We need a strap that turns an eccentric's motion into a push and pull on a toggle joint, which lifts two legs of a walking machine.

Its big end holds a sealed ball bearing, 50 × 65 × 7 mm, on the eccentric. From the bearing's centre, the two toggle pins lie at (82, −8) and (78, 7) mm. Each pin is 8 mm thick and runs in a bush 10 mm outside and 8 long. The toggle's links straddle the strap with 8.4 mm between them. Another strap runs on the same eccentric, 0.2 mm from this one, on the side from which the bearing goes in.

The drive's peak of 30 N m on a throw of 11 mm puts up to 2.7 kN along the strap, either way. The toggle puts up to 3.3 kN on each pin. The camshaft turns at 50 rpm, in dust. Two a year.

The links leave 8.4 mm, so the strap is a flat 8 mm plate with 0.2 of play on each side. That also suits the bearing: a seat 7 mm deep leaves a 1 mm lip, open to 62 mm, which stops the outer ring. The seat is bored to 65.03 for retaining compound, so the thin ring isn't squeezed.

I cut the outline by laser from quenched and tempered 42CrMo4, then face it, bore the seat and ream the two eyes to 10 mm.

The ring is 76 mm outside, which leaves 5.5 mm round the bearing. The arm is 13 mm wide: 2.7 kN on 13 × 8 mm is 26 MPa. The eyes have a radius of 8, so 3 mm of wall stands on each side of the bush, and 3.3 kN makes 69 MPa there. Both are far below the yield of 750. Inside corners are rounded with 3 mm.

CAD program (CadQuery, mm):

```python
"""Outer lift strap."""

from math import sqrt

import cadquery as cq

LEAD_IN = 0.3
SLIP = 0.03
STRAP_BORE, STRAP_LIP, STRAP_RING, LOBE_BEARING_W = 65, 62, 76, 7
LEVER_T = 8
BUSH_D = 10
PRONGS = (82 - 8j, 78 + 7j)


def xy(point):
    return point.real, point.imag


def web(a, ra, b, rb):
    """Two eyes joined by their tangents."""
    along, cosine = (b - a) / abs(b - a), (ra - rb) / abs(b - a)
    lean = complex(cosine, sqrt(1 - cosine**2))
    left, right = along * lean, along / lean
    return (
        cq.Workplane("XY")
        .moveTo(*xy(a + ra * left))
        .threePointArc(xy(a - ra * along), xy(a + ra * right))
        .lineTo(*xy(b + rb * right))
        .threePointArc(xy(b + rb * along), xy(b + rb * left))
        .close()
        .extrude(LEVER_T)
    )


def strap(pins, seat, blend=3):
    """Its bearing goes in from +z, as far as a lip."""
    eye = seat / 2 + 3
    crotch = sum(pins) / 2 - 4.5
    shape = (
        cq.Workplane("XY")
        .circle(STRAP_RING / 2)
        .extrude(LEVER_T)
        .union(web(0, 6.5, crotch, 6.5))
        .union(web(pins[0], eye, crotch, 7))
        .union(web(crotch, 7, pins[1], eye))
    )
    # an outline with its inside corners rounded
    blank = (
        shape.faces(">Z")
        .wires()
        .toPending()
        .offset2D(blend)
        .offset2D(-blend)
        .extrude(-LEVER_T, combine=False)
    )
    bore = STRAP_BORE + SLIP
    return (
        blank.faces(">Z")
        .workplane(origin=(0, 0, LEVER_T))
        .pushPoints([(0, 0)])
        .hole(STRAP_LIP)
        # a bored seat with a lead-in
        .pushPoints([(0, 0)])
        .cskHole(bore, round(bore + 2 * LEAD_IN, 1), 90, depth=LOBE_BEARING_W)
        .pushPoints([xy(p) for p in pins])
        .cskHole(seat, seat + 2 * LEAD_IN, 90)
    )


result = strap(PRONGS, BUSH_D)
```
